- Two phases of a 230 V motor have their coil ends nested one round the other; this part keeps the two apart.
- The inner coil end is a ring of outside radius 22 mm and 14 mm high, measured from the stator's end disc.
- Over two opposite quarters of the ring, its wires run out to their slots in the lowest 4.2 mm. Separate sheets of 0.3 mm aramid paper, laid on these wires before this part goes on, keep them from the outer coil end that crosses above; they begin at radius 22.3 mm.
- The outer coil end is wound on afterwards, directly against this part. Every tenth of a millimetre is taken from its copper.
- Everything is then soaked in varnish and baked; a cut-out limits the winding to 130 °C.
- Two per motor, 100,000 a year.

The job is a thin wall that survives winding, varnish and 130 °C. Aramid paper 0.3 mm thick does that, takes up varnish, and costs the outer coil little room. A moulded ring would need a wall of about 1 mm.

It is a flat strip, cut on a steel-rule die and rolled to a ring of radius 22. Its length is 2π × 22.15 = 139 mm and 6 mm for a lap, 145 mm in all; its width is 14 mm, the full height of the coil end. Two notches, each 35 mm long and 4.5 mm high once their tabs are folded out, straddle the wires that run out to the slots. The strip can therefore be slipped on along the axis after the inner phase is wound. The varnish fixes it.

A strip of 139 mm would close edge to edge, with no overlap. Cut slightly short, or put round a coil end wound slightly full, it would leave a slit where wires of the two phases can touch. The strip's ends therefore lap by 6 mm, in the middle of a quarter that has no notch. The lap takes a further 0.3 mm from the outer coil, but only over those 6 mm.

Along the notches, too, a ring simply cut away to 4.2 mm would only meet the separate sheets edge to edge: its outside is at radius 22.3, where they begin. A wire of the outer coil could slip down between the two onto the wires below. The notches are therefore cut only 1.2 mm deep. The paper this leaves is slit every 5 mm and at both ends of the notch, up to 4.5 mm from the strip's lower edge, which is the top of the sheets, and folded outward there before the ring is slipped on. These tabs, 3.3 mm long, lie on the sheets and cover the joint. They take 0.3 mm from the outer coil's height, but only where they lie. The outer coil's designer is asked to leave this room for the lap and the tabs.

CAD program (build123d, mm):

```python
"""Phase collar. A paper strip lapped round the main head, notched and tabbed where the coils come in."""

from build123d import *

COIL_H, COIL_SPLIT_R, COIL_R = 14, 22, 30.8  # each head takes two slots' wire at half fill
COIL_LAP = 4.2
PAPER_T = 0.3
STRIP_LAP, STRIP_LAP_ANGLE = 6, 135  # the strip's ends overlap midway between the notches
TABS, TAB_L, TAB_W = 7, 3.3, 4.9  # along each notch, slit apart and folded outward
TAB_Z = COIL_LAP + PAPER_T  # they lie on the phase sheets


def turned(points):
    """The solid of revolution of an outline of (radius, height)."""
    with BuildPart() as body:
        with BuildSketch(Plane.XZ):
            with BuildLine():
                Polyline(points, close=True)
            make_face()
        revolve()
    return body.part


def tube(bore, outside, length):
    return turned([(bore / 2, 0), (outside / 2, 0), (outside / 2, length), (bore / 2, length)])


with BuildPart() as lap:  # the second layer of paper, rooted in the first
    add(tube(2 * COIL_SPLIT_R + PAPER_T, 2 * (COIL_SPLIT_R + 2 * PAPER_T), COIL_H))
    with PolarLocations(0, 1, STRIP_LAP_ANGLE):
        Box(COIL_R, STRIP_LAP, COIL_H, align=(Align.MIN, Align.CENTER, Align.MIN), mode=Mode.INTERSECT)

with BuildPart() as collar:
    add(tube(2 * COIL_SPLIT_R, 2 * (COIL_SPLIT_R + PAPER_T), COIL_H))
    add(lap.part)
    with PolarLocations(0, 2):
        Box(COIL_R, COIL_R, TAB_Z, align=Align.MIN, mode=Mode.SUBTRACT)
        with PolarLocations(COIL_SPLIT_R + PAPER_T / 2, TABS, 45 / TABS, 90), Locations((0, 0, TAB_Z)):
            Box(TAB_L - PAPER_T / 2, TAB_W, PAPER_T, align=(Align.MIN, Align.CENTER, Align.MIN))

result = collar.part
```
